Two long tubular shafts drive a robot's wrist. Each is pushed in blind from the rear, and its front end must find a pinion and drive it. Design that front end.

Datum: the front end of the pinion's spline; lengths run back toward the motor.
- Pinion: involute spline, module 1, 17 teeth, 25°, 19 mm over the tips and 24 mm long. Its point is 14 mm thick, tapers to 8 mm and ends at 34 mm. Ahead of the datum is a 14 mm neck, then a wall at 18 mm.
- Tube: 35 mm outside, ends at 33 mm, ground inside to 32.2 mm for 14 mm.
- It passes through a 42 mm hole.
- Torque: 9 Nm steady, 22 Nm peak, both ways, at up to 6,900 rpm.
- It must slide lengthwise and forgive a slight tilt. Greased at assembly.
- Yearly need: 3,000.

Finding the pinion unseen comes first. The mouth is a funnel that narrows from 30 mm to the spline's 15.5 over 8 mm, so it catches the pinion's point.

Behind it the spline is 22 mm long, with 0.025 mm of play on each flank for sliding and tilt. At 22 Nm the teeth carry 2.6 kN at 8.5 mm radius. Even if only half of the 17 touch, that is about 8 MPa, so soft steel is hard enough. I can therefore use S355, which welds to the tube.

From 30 mm behind the mouth, which is 23 mm behind the datum, the bore opens to 22 mm. That clears the pinion's point, and the broach cuts only where teeth are needed.

The body is 36 mm across, which passes the 42 mm hole. A 12 mm spigot of 32.2 mm centres it in the tube. Spigot and bore are turned in one chucking, because any offset would shake at 6,900 rpm.

The model, in FreeCAD:

```python
"""Spline sleeve. Z runs from its mouth back toward the motor; the mouth lies 7 ahead of the brief's datum. Only the pinion's levels, 726 and 750, count from the robot's elbow."""

import math
import FreeCAD as App
import Part
from FreeCAD import Vector

LEAD = 0.5  # lead-in chamfer


def polar(radius, angle):
    return radius * math.cos(math.radians(angle)), radius * math.sin(math.radians(angle))


def outline(points):
    """A polygon's face."""
    return Part.Face(Part.makePolygon(points + points[:1]))


def turn(profile):
    """Revolves a profile of (radius, height) about Z."""
    return outline([Vector(r, 0, z) for r, z in profile]).revolve(Vector(0, 0, 0), Vector(0, 0, 1), 360)


class Teeth:
    def __init__(self, module, count, start, end, angle=20):
        self.module = module
        self.count = count
        self.start = start
        self.end = end
        self.angle = angle


BACKLASH = 0.08  # of the module, off the thickness of the pinion's tooth


def half_tooth(module, count, radius, angle=20):
    """Half the angle that an involute tooth takes at a radius."""
    involute = lambda a: math.tan(a) - a
    base = module * count / 2 * math.cos(math.radians(angle))
    return math.degrees((math.pi / 2 - BACKLASH) / count + involute(math.radians(angle)) - involute(math.acos(min(base / radius, 1))))


def spline_bore(teeth):
    return teeth.module * (teeth.count - 1.5)


def spline_hub(teeth):
    """The corners of the hub that slides on an involute spline, with 0.025 on each flank."""
    pitch = teeth.module * teeth.count / 2
    flank = [(r, half_tooth(teeth.module, teeth.count, r, teeth.angle) + math.degrees(0.025 / r)) for r in (pitch + k * teeth.module for k in (-0.75, -0.4, 0, 0.4, 0.8, 1.15))]
    return [polar(r, 360 * k / teeth.count + side * half) for k in range(teeth.count) for side in (-1, 1) for r, half in flank[::-side]]


PINION_SPLINE = Teeth(1, 17, 726, 750, 25)
DRIVE_SEAT_D = 32.2
DRIVE_SPIGOT = 12
SLEEVE_BODY, SLEEVE_FUNNEL, SLEEVE_SPLINE_END = 40, 8, 30
SLEEVE_LENGTH = SLEEVE_BODY + DRIVE_SPIGOT
SPLINE_SLEEVE = [
    (36 / 2 - LEAD, 0),
    (36 / 2, LEAD),
    (36 / 2, SLEEVE_BODY),
    (DRIVE_SEAT_D / 2, SLEEVE_BODY),
    (DRIVE_SEAT_D / 2, SLEEVE_LENGTH - LEAD),
    (DRIVE_SEAT_D / 2 - LEAD, SLEEVE_LENGTH),
    (11, SLEEVE_LENGTH),
    (11, SLEEVE_SPLINE_END),
    (spline_bore(PINION_SPLINE) / 2, SLEEVE_SPLINE_END),
    (spline_bore(PINION_SPLINE) / 2, SLEEVE_FUNNEL),
    (15, 0),
]

sleeve = turn(SPLINE_SLEEVE)
hub = outline([Vector(x, y, 0) for x, y in spline_hub(PINION_SPLINE)]).extrude(Vector(0, 0, SLEEVE_LENGTH))
sleeve = sleeve.cut(hub).removeSplitter()

result = sleeve
Part.show(result)
```
